Hose water must not get past a controller that is set into a cabinet door; the door has to keep IP55. You design the seal between its bezel and the door's outer face, 500 a year.

Take the middle of the door's cut-out as datum. The cut-out is 218 × 159 mm, and the controller's skirt, 216 × 157, passes through it. The bezel is hollow behind, 240 × 174 inside, and its rim comes to rest on the door. Inside it a rib, 1 mm wide, runs round the skirt at a distance of 3.5 and ends 2 mm short of the door.

The door also has four spare 4.5 mm holes at x = ±115, y = ±66, which have to be sealed too. Round each, the bezel has a ring 7.2 across that ends level with the rib.

Light clamps hold the controller, so the seal should push with less than 50 N.

The bezel's rim rests on the door, so rib and rings always stop 2 mm from it. Foam of 3 mm is then squeezed by a third along that line and stays loose elsewhere. At about 30 kPa the rib needs only 2 × (224 + 165) × 1 × 0.03 = 23 N, well within what light clamps give. Closed-cell EPDM takes up no water.

The opening is 216 × 157 mm, the size of the skirt. The skirt thus centres the gasket, and the foam covers the 1 mm gap round the cut-out.

Outside it measures 238 × 172. That leaves 1 mm to the bezel's wall, yet reaches 119 mm from the middle, just past the rings, which end at 118.6. The foam isn't pierced at the spare holes, so it caps them while the rings press it down around them.

One stroke of a steel-rule die cuts the frame from sheet, without joints.

The model, in build123d:

```python
"""Controller gasket. At its free height; the bezel's rib squeezes it by a third against the door"""

from build123d import *

BEZEL = (244, 178)
SKIRT = (216, 157)
BEZEL_SEAL_T = 3
CUT = Mode.SUBTRACT


def pad(size, z0, z1, r=0, at=(0, 0), taper=0, mode=Mode.ADD):
    """A rounded rectangle from z0 to z1, narrowing by the taper."""
    with BuildSketch(Plane.XY.offset(z0), mode=Mode.PRIVATE) as face:
        with Locations(at):
            RectangleRounded(*size, r) if r else Rectangle(*size)
    extrude(face.sketch, z1 - z0, taper=taper, mode=mode)


def grown(size, by):
    return size[0] + 2 * by, size[1] + 2 * by


with BuildPart() as gasket:
    pad(grown(BEZEL, -3), 0, BEZEL_SEAL_T, 2)
    pad(SKIRT, 0, BEZEL_SEAL_T, 2.5, mode=CUT)

result = gasket.part
```
